- This part sets and holds the angle of a steering gearbox on the left post of a robot's stand.
- Datum: the centre of an M10 clamping stud; x rearward, y up along the post.
- The post is 50 mm wide, from x = −25 to 25, and its flat inner face lies against this part.
- On the other side lies a mounting block with two M10 threads 80 mm apart. One takes the datum stud. The other stud swings at 80 mm radius from 175° to 228°, counted from +x through +y.
- A guide block runs on the post's rear edge, from x = 25.1 to 47 and y = −24 to 22. Its M8 screw is at (36, 1), its M5 screw at (36, −16).
- Load: 310 N in its plane at peak steering torque. Both studs are tightened by hand.
- 5 a year, indoors.

The work is all in one plane, so a flat plate laser-cut from 7.94 mm 6061 is enough. The arc slot is 10.5 mm wide for the M10 stud and covers the full 53°. The outer edge follows it at 96 mm radius, which leaves 10.75 mm beyond the slot, so a 20 mm washer over the slot stays inside the plate's edge.

Behind the post the plate runs on to x = 47 to carry the guide block, which keeps it square while the studs are loose. The block's screws thread straight into the plate. At 7.94 mm the M8 has six turns, so no nuts are needed on the side where the gearbox sits. These two holes are tapped in a drill jig after cutting. The corners are rounded, because hands work here.

The part in FreeCAD (millimetres):

```python
"""Left tilt plate."""

import FreeCAD as App
import Part
from FreeCAD import Vector
from math import asin, cos, degrees, radians, sin

PLATE_8 = 7.94
KNOB_SLOT = 10.5
TILT_R, TILT_SLOT, TILT_EDGE, TILT_TOP, TILT_REAR, TILT_LOW = 80, (175, 228), 96, 22, 47, -28
GUIDE_BOLT = (36, 1)
GUIDE_SCREW = (36, -16)
UP = Vector(0, 0, 1)


def polar(r, a):
    return Vector(r * cos(radians(a)), r * sin(radians(a)), 0)


def arc(r, first, last):
    return Part.makeCircle(r, Vector(0, 0, 0), UP, first, last)


def extrude(edges):
    return Part.Face(Part.Wire(edges)).extrude(UP * PLATE_8)


def hole(x, y, d):
    return Part.makeCylinder(d / 2, PLATE_8, Vector(x, y, 0))


def upright_edges(shape):
    return [e for e in shape.Edges if e.BoundBox.ZLength > PLATE_8 / 2]


def arc_slot(r, start, end, width):
    inner, outer = r - width / 2, r + width / 2
    start_tip = polar(r, start) + polar(width / 2, start - 90)
    end_tip = polar(r, end) + polar(width / 2, end + 90)
    return extrude([
        arc(outer, start, end),
        Part.Arc(polar(outer, end), end_tip, polar(inner, end)).toShape(),
        arc(inner, start, end),
        Part.Arc(polar(inner, start), start_tip, polar(outer, start)).toShape(),
    ])


def tilt_plate(rear):
    first, last = 180 - degrees(asin(TILT_TOP / TILT_EDGE)), TILT_SLOT[1] + 11
    outline = Part.makePolygon([
        polar(TILT_EDGE, last),
        Vector(-8, TILT_LOW, 0),
        Vector(rear, TILT_LOW, 0),
        Vector(rear, TILT_TOP, 0),
        polar(TILT_EDGE, first),
    ])
    plate = extrude(outline.Edges + [arc(TILT_EDGE, first, last)])
    lowest = min(upright_edges(plate), key=lambda e: e.CenterOfMass.y)
    plate = plate.makeFillet(12, [lowest])
    plate = plate.makeFillet(4, [e for e in upright_edges(plate) if e.CenterOfMass.y > TILT_LOW - 1])
    return plate.cut([arc_slot(TILT_R, *TILT_SLOT, KNOB_SLOT), hole(0, 0, KNOB_SLOT)])


def make_left_tilt_plate():
    plate = tilt_plate(TILT_REAR)
    return plate.cut([hole(*GUIDE_BOLT, 8), hole(*GUIDE_SCREW, 5)])


result = make_left_tilt_plate()
Part.show(result)
```
